- The fixed foot of a welding robot: it holds the waist reducer and takes in all cables from behind.
- Datum: waist axis and underside; x forward.
- Below: a plate with four M16 on a 260 mm square, and 12 mm pins at x 145, y ±88, rising 10 mm.
- Reducer: its 150 mm output face rests at height 193, by six M12 on a 112 mm circle, put in from below. A pipe flange, 78 mm, hangs under its centre. The face also has a hole for a 10 mm pin at radius 56, 90° from x, and a 5 mm grease way at radius 66, 15° from x.
- The turning part above has its underside at 272. Its 234 mm boss reaches down to 246, and the reducer's 222 mm flange lies below that. At the axis's zero, a 6 mm gauge pin passes through its hole at radius 132, −125° from x, into the foot.
- A 24 mm stop post stands at radius 182, 120° from x. It takes 6.6 kN at height 240.
- Rear connector panel: 240 × 134 mm, centred at height 76. The harness is 28 mm thick, and its clamp has two M6 screws, 40 mm apart.
- Peaks: 1200 N m about the axis, 2500 N m tipping. Spatter; 120 a year.

The base needs a stiff floor for the reducer with open space below it for cables. I cast it in grey iron: stiff, and its weight is welcome this low. One pattern with cores forms the hollow shape, which would take many welds in plate.

The floor that carries the reducer is 21 mm thick under the screw heads, and 18 mm between the reducer's seat and the drum's wall. Six M12 hold the peak by friction at 1200 / (6 × 0.056 × 0.15) = 24 kN each, with washers under their heads. Above the floor, a 246 mm well takes the reducer and clears the turning boss by 6 mm. The rim ends at 268, 4 mm below the turret.

Below, the drum's wall runs from 17 mm at the foot to about 12 at the floor, through draft. A box at the back, 272 mm wide, leaves the cables room to bend and is waisted to free the rear foot screws.

The stop post gets its own boss with a 50 mm deep reamed socket. Grease enters at the drum's front and rises through the floor into the reducer.

CAD program (FreeCAD, mm):

```python
"""Base."""

import math
import FreeCAD as App
import Part
from FreeCAD import Vector

DRAFT, STOCK = 1.5, 3  # sand casting: degrees, and machining stock. The foundry delivers the iron stress-relieved.
LEAD = 0.5  # lead-in chamfer
O_RING_CORD, GLAND, GROOVE_W = 2, 1.5, 3  # an O-ring is squeezed by a quarter
ZERO_PIN = 6
PITCH = {5: 0.8, 6: 1, 10: 1.5}
CLEAR = {12: 13.5, 16: 18}
WASHER_12, WASHER_16 = (13, 24, 2.5), (17, 30, 3)  # ISO 7089
FOOT, FOOT_T, FOOT_BOLTS = 330, 22, 260
DOWEL_D = 12
DOWEL_OUT = 10
DOWEL_X = 145
DOWEL_Y = 88
RV_50C_CARRIER, RV_50C_BOLTS, RV_50C_BOLT_CIRCLE = 150, 6, 112  # hollow cycloidal reducer RV-50C
SEAT = 3
DRUM_D, DRUM_H, NECK_D, BASE_H = 306, 218, 284, 268
BOX_BACK, BOX_W, BOX_H = -275, 272, 152
BASE_ROOM_D, WELL_D = 272, 246
DECK_UNDER, J1_CARRIER_Z = 172, 193
PANEL, PANEL_Z, WINDOW = (240, 134), 76, (206, 102)
PIPE_FLANGE = (78, 4)
J1_STOP_R, J1_STOP_ANGLE, J1_STOP_Z = 182, 120, 190
J1_GREASE_R, J1_GREASE_ANGLE, J1_GREASE_Z, J1_GREASE_RING = 66, 15, 181, 8
CARRIER_DOWEL_D = 10
POST_D = 24
BASE_SOCKET = 50
LARGE_CLAMP_SPAN = 40
UP, DOWN, BACK = Vector(0, 0, 1), Vector(0, 0, -1), Vector(-1, 0, 0)
TAPER = math.tan(math.radians(DRAFT))


def polar(r, angle, z=0):
    return Vector(r * math.cos(math.radians(angle)), r * math.sin(math.radians(angle)), z)


def ring(z):
    return [polar(RV_50C_BOLT_CIRCLE / 2, 360 * k / RV_50C_BOLTS, z) for k in range(RV_50C_BOLTS)]


def corners(z, w, h):
    return [Vector(i * w / 2, j * h / 2, z) for i in (-1, 1) for j in (-1, 1)]


def oblong(w, h, r):
    return [(w / 2, h / 2, r), (-w / 2, h / 2, r), (-w / 2, -h / 2, r), (w / 2, -h / 2, r)]


def rounded(points, z=0, inset=0):
    """A polygon through (x, y, corner radius), counter-clockwise."""
    arcs = []
    for (x0, y0, _), (x, y, r), (x1, y1, _) in zip(points[-1:] + points[:-1], points, points[1:] + points[:1]):
        if not r:
            arcs.append([Vector(x, y, z)])
            continue
        before = Vector(y - y0, x0 - x, 0).normalize()
        after = Vector(y1 - y, x - x1, 0).normalize()
        r = math.copysign(r, before.cross(after).z)  # negative in a hollow corner
        middle = before + after
        centre = Vector(x, y, z) - middle * (r / (1 + before.dot(after)))
        middle.normalize()
        arcs.append([centre + normal * (r - inset) for normal in (before, middle, after)])
    edges = []
    for arc, following in zip(arcs, arcs[1:] + arcs[:1]):
        if len(arc) == 3:
            edges.append(Part.Arc(*arc).toShape())
        edges.append(Part.LineSegment(arc[-1], following[0]).toShape())
    return Part.Wire(edges)


def slot(x0, x1, r, z):
    """The outline of a slot along x, round the centres x0 and x1."""
    a, b = Vector(x1, -r, z), Vector(x1, r, z)
    c, d = Vector(x0, r, z), Vector(x0, -r, z)
    return Part.Wire([
        Part.Arc(a, Vector(x1 + r, 0, z), b).toShape(),
        Part.LineSegment(b, c).toShape(),
        Part.Arc(c, Vector(x0 - r, 0, z), d).toShape(),
        Part.LineSegment(d, a).toShape(),
    ])


def round_end(lump, z, r):
    """Rounds all the edges that lie at height z."""
    return lump.makeFillet(r, [e for e in lump.Edges if all(abs(v.Z - z) < 0.001 for v in e.Vertexes)])


def pad(points, z, height):
    return Part.Face(rounded(points, z)).extrude(Vector(0, 0, height))


def boss(points, z, height, edge):
    """A cast pad, with draft and a rounded top edge."""
    lump = Part.makeLoft([rounded(points, z), rounded(points, z + height, height * TAPER)], True, True)
    return round_end(lump, z + height, edge)


def round_boss(d, height, at):
    return Part.makeCone(d / 2, d / 2 - height * TAPER, height, at)


def drilled(places, d, depth, way=UP, over=0):
    """Round cutters; way points out of the metal."""
    return [Part.makeCylinder(d / 2, over + depth, p + way * over, way * -1) for p in places]


def spot_face(places, d, way=UP):
    return drilled(places, d, 0, way, STOCK + 1)


def seat(at, d, depth, lead=LEAD):
    """An H7 bore."""
    return drilled([at], d, depth) + [Part.makeCone(d / 2, d / 2 + lead, lead, at - UP * lead)]


def reamed(places, d, depth, way=UP):
    return drilled(places, d, depth, way) + drilled(places, d - 0.2, depth + 0.5, way)


def tapped(places, m, depth, way=UP):
    pitch = PITCH[m]
    return drilled(places, m, depth, way) + drilled(places, round(m - pitch + 0.01, 1), depth + 2 * pitch, way)


def groove(at, bore):
    """For an O-ring in a face."""
    size = bore + O_RING_CORD
    outer = Part.makeCylinder((size + GROOVE_W) / 2, GLAND, at - UP * GLAND)
    inner = Part.makeCylinder((size - GROOVE_W) / 2, GLAND, at - UP * GLAND)
    return [outer.cut(inner)]


DOWELS = [Vector(DOWEL_X, -DOWEL_Y, 0), Vector(DOWEL_X, DOWEL_Y, 0)]
BASE_DECK = Vector(0, 0, J1_CARRIER_Z + SEAT)
PANEL_SCREWS = [Vector(BOX_BACK, i * (PANEL[0] / 2 - 8), PANEL_Z + j * (PANEL[1] / 2 - 7))
                for i in (-1, 0, 1) for j in (-1, 1)]
J1_STOP = polar(J1_STOP_R, J1_STOP_ANGLE, J1_STOP_Z)
BASE_CLAMP, BASE_EARTH = (Vector(-96, 0, z) for z in (70, 114))  # their screws face the panel's window
CLAMP_SCREWS = [BASE_CLAMP + UP * (k * LARGE_CLAMP_SPAN / 2) for k in (-1, 1)]
J1_INLET = polar(DRUM_D / 2 - 4, J1_GREASE_ANGLE, J1_GREASE_Z)
J1_INLET_WAY = polar(1, J1_GREASE_ANGLE)
J1_GREASE_WAY = polar(J1_GREASE_R, J1_GREASE_ANGLE, J1_CARRIER_Z)
CARRIER_DOWEL = polar(RV_50C_BOLT_CIRCLE / 2, 90, J1_CARRIER_Z)
J1_ZERO = polar(132, -125, BASE_H)
BASE_CUTS = [
    spot_face([Vector(0, 0, BASE_H)], NECK_D + 10),  # neck
    spot_face([BASE_DECK], 180),  # deck
    seat(BASE_DECK, RV_50C_CARRIER, SEAT),  # J1 carrier
    drilled([Vector(0, 0, J1_CARRIER_Z)], PIPE_FLANGE[0] + 4, J1_CARRIER_Z - DECK_UNDER + STOCK + 1),  # cable way
    drilled(ring(J1_CARRIER_Z), CLEAR[12], J1_CARRIER_Z - DECK_UNDER),  # carrier screws
    spot_face([J1_STOP], 44),  # stop boss
    groove(J1_GREASE_WAY, J1_GREASE_RING),
    drilled([J1_GREASE_WAY], 5, J1_CARRIER_Z - J1_GREASE_Z),  # grease way
    reamed([CARRIER_DOWEL], CARRIER_DOWEL_D, 10),  # carrier dowel
    reamed([J1_ZERO], ZERO_PIN, 12),  # zero hole
    spot_face(corners(FOOT_T - 2, FOOT_BOLTS, FOOT_BOLTS), WASHER_16[1] + 2),  # foot bolts
    [Part.makeBox(470, 400, STOCK + 1, Vector(-55 - 235, -200, -STOCK - 1))],  # foot
    spot_face(ring(DECK_UNDER), WASHER_12[1] + 2, DOWN),  # carrier screws
    drilled(corners(0, FOOT_BOLTS, FOOT_BOLTS), CLEAR[16], FOOT_T, DOWN),  # foot bolts
    reamed(DOWELS, DOWEL_D, DOWEL_OUT + 2, DOWN),  # dowels
    [Part.makeBox(6, BOX_W + 20, BOX_H + 30,
                  Vector(BOX_BACK - 6, -(BOX_W + 20) / 2, PANEL_Z - (BOX_H + 30) / 2))],  # panel face
    tapped(PANEL_SCREWS, 5, 10, BACK),  # panel screws
]
BASE_JIG_HOLES = [
    reamed([J1_STOP], POST_D, BASE_SOCKET),  # stop post
    tapped([J1_INLET], 10, 14, J1_INLET_WAY),  # grease inlet
    drilled([J1_INLET], 7, DRUM_D / 2 - J1_GREASE_R, J1_INLET_WAY),  # grease way
    tapped(CLAMP_SCREWS, 6, 16, BACK),  # cable clamp
    tapped([BASE_EARTH], 6, 12, BACK),  # earth screw
]


def base_skin():
    parting = Vector(0, 0, -STOCK)
    back, half = BOX_BACK - 5.5, BOX_W / 2
    foot = boss(oblong(FOOT, FOOT, 14), -STOCK, FOOT_T + STOCK, 4)
    drum = round_end(round_boss(DRUM_D, DRUM_H + STOCK, parting), DRUM_H, 4)
    skin = foot.fuse(drum).removeSplitter()
    skin = skin.makeFillet(6, [e for e in skin.Edges if isinstance(e.Curve, Part.Circle)
                               and abs(e.CenterOfMass.z - FOOT_T) < 1 and e.Curve.Radius > 100])
    neck = round_boss(NECK_D, BASE_H + STOCK - DRUM_H, Vector(0, 0, DRUM_H))
    # Connector box, waisted to leave the rear bolts free
    box = boss([(-60, 106, 8), (-158, 106, 14), (-178, half, 14), (back, half, 14),
                (back, -half, 14), (-178, -half, 14), (-158, -106, 14), (-60, -106, 8)], -STOCK, BOX_H + STOCK, 3)
    height = J1_STOP_Z + STOCK - 1
    stop = Part.makeLoft([slot(110, J1_STOP_R, 29, -STOCK),
                          slot(110, J1_STOP_R, 29 - height * TAPER, height - STOCK)], True, True)
    stop = round_end(stop, height - STOCK, 3)
    stop.rotate(Vector(0, 0, 0), UP, J1_STOP_ANGLE)
    stop_face = round_boss(36, STOCK + 1, J1_STOP - UP)
    for lump in (neck, box, stop, stop_face):
        skin = skin.fuse(lump).removeSplitter()
    return skin


def base_room():
    """What the cores leave free: the room under the deck, the box and the reducer's well."""
    room = Part.makeCylinder(BASE_ROOM_D / 2, DECK_UNDER + STOCK, Vector(0, 0, -STOCK))
    room = round_end(room, DECK_UNDER, 10)
    box = pad([(-60, 92, 0), (-166, 92, 14), (-186, 120, 14), (BOX_BACK + 14, 120, 10),
               (BOX_BACK + 14, -120, 10), (-186, -120, 14), (-166, -92, 14), (-60, -92, 0)], 10, BOX_H - 20)
    window = pad(oblong(WINDOW[1], WINDOW[0], 10), 0, 30)
    window.rotate(Vector(0, 0, 0), Vector(0, 1, 0), 90)
    window.translate(Vector(BOX_BACK - 10, 0, PANEL_Z))
    room = room.fuse(box).fuse(window).removeSplitter()
    post = pad(oblong(23, 34, 4), 36, DECK_UNDER)
    post.translate(Vector(BASE_CLAMP.x + 11.5, 0, 0))
    room = room.cut(post)
    room = room.cut(Part.makeCylinder(RV_50C_CARRIER / 2, STOCK, Vector(0, 0, DECK_UNDER - STOCK)))
    floor = J1_CARRIER_Z - 3
    well = Part.makeCylinder(WELL_D / 2, BASE_H + STOCK - floor, Vector(0, 0, floor))
    well = round_end(well, floor, 8)
    well = well.cut(Part.makeCylinder(172 / 2, 20, BASE_DECK + UP * (STOCK - 20)))
    return room, well


piece = base_skin()
for core in base_room():
    piece = piece.cut(core)
for cutters in BASE_CUTS + BASE_JIG_HOLES:
    for cutter in cutters:
        piece = piece.cut(cutter)

result = piece.removeSplitter()
Part.show(result)
```
